- Gives an M20 × 2.5 levelling or jack screw its thread in the welded steel stand of a measuring machine.
- Eight sit on the open ends of upright tubes, 80 mm square with 4 mm walls and outer corners of R8. One sits on the upper wall of a lying tube of the same section, over a 22 mm hole.
- The screw stands on the tube's axis and is locked by a thin nut, 30 across flats, on the plate's outer face.
- Worst load: 14.5 kN along the screw, static.
- Nothing may stand out past the tube's sides.
- Indoors; the stand is painted as a whole.
- 2,700 a year.

At 2,700 a year a plain flat plate from the laser is enough. S235 welds readily to the stand. The outline is 80 × 80 with R8 corners, so it ends flush with the tube.

Thickness comes from bending. Taken as a strip across the tube's 72 mm opening, less the screw hole, 60 mm of width carries 14,500 × 72 / 4 = 261,000 N mm. At 12 mm thick the section modulus is 60 × 12² / 6 = 1,440 mm³, which gives 181 MPa against a yield of 235. At 8 mm it would be 408 MPa.

The same 12 mm gives the M20 thread nearly five turns. The laser cuts a 16 mm pilot hole, which is then drilled out and tapped, so the thread isn't cut in the laser's hardened edge.

CAD program (build123d, mm):

```python
"""Seat plate."""

import math
from functools import cache
from build123d import *

TUBE = 80
TUBE_WALL = 4
SEAT_T = 12
RIGHT = (1, 0, 0)
BACK = (0, 1, 0)
UP = (0, 0, 1)
CUT = Mode.SUBTRACT
DRILL_POINT = 0.5 / math.tan(math.radians(59))


def about(width, middle=0):
    return middle - width / 2, middle + width / 2


def corners(us, vs, *radius):
    return [(us[0], vs[0], *radius), (us[1], vs[0], *radius), (us[1], vs[1], *radius), (us[0], vs[1], *radius)]


def across(axis, at):
    """The sketch plane square to an axis; its coordinates are the other two, in the order x, y, z."""
    return {"x": Plane.YZ.offset(at), "y": Plane.XZ.offset(-at), "z": Plane.XY.offset(at)}[axis]


def outline(plane, points):
    """A sketch of a polygon; a third number rounds that corner."""
    with BuildSketch(plane) as sketch:
        with BuildLine():
            Polyline(*[p[:2] for p in points], close=True)
        make_face()
        for radius in {p[2] for p in points if len(p) > 2}:
            spots = [Vector(p[:2]) for p in points if p[2:] == (radius,)]
            fillet([v for v in sketch.vertices() if any((Vector(v) - s).length < 1e-6 for s in spots)], radius)
    return sketch.sketch


def pull(sketch, axis, span, mode=Mode.ADD):
    extrude(sketch, span[1] - span[0], dir={"x": RIGHT, "y": BACK, "z": UP}[axis], mode=mode)


def prism(axis, span, points, mode=Mode.ADD):
    pull(outline(across(axis, span[0]), points), axis, span, mode)


def drill(places, d, depth, point=False):
    """Holes that enter at each place and run against its z."""
    bit = Face(Wire.make_polygon([(0, 0, 0), (d / 2, 0, 0), (d / 2, 0, -depth), (0, 0, -depth - point * d * DRILL_POINT)]))
    with Locations(*places):
        add(Solid.revolve(bit, 360, Axis.Z), mode=CUT)


@cache
def make_seat_plate():
    with BuildPart() as plate:
        prism("z", (0, SEAT_T), corners(about(TUBE), about(TUBE), 2 * TUBE_WALL))
        drill([Pos(0, 0, SEAT_T)], 20, SEAT_T)
    return plate.part


result = make_seat_plate()
```
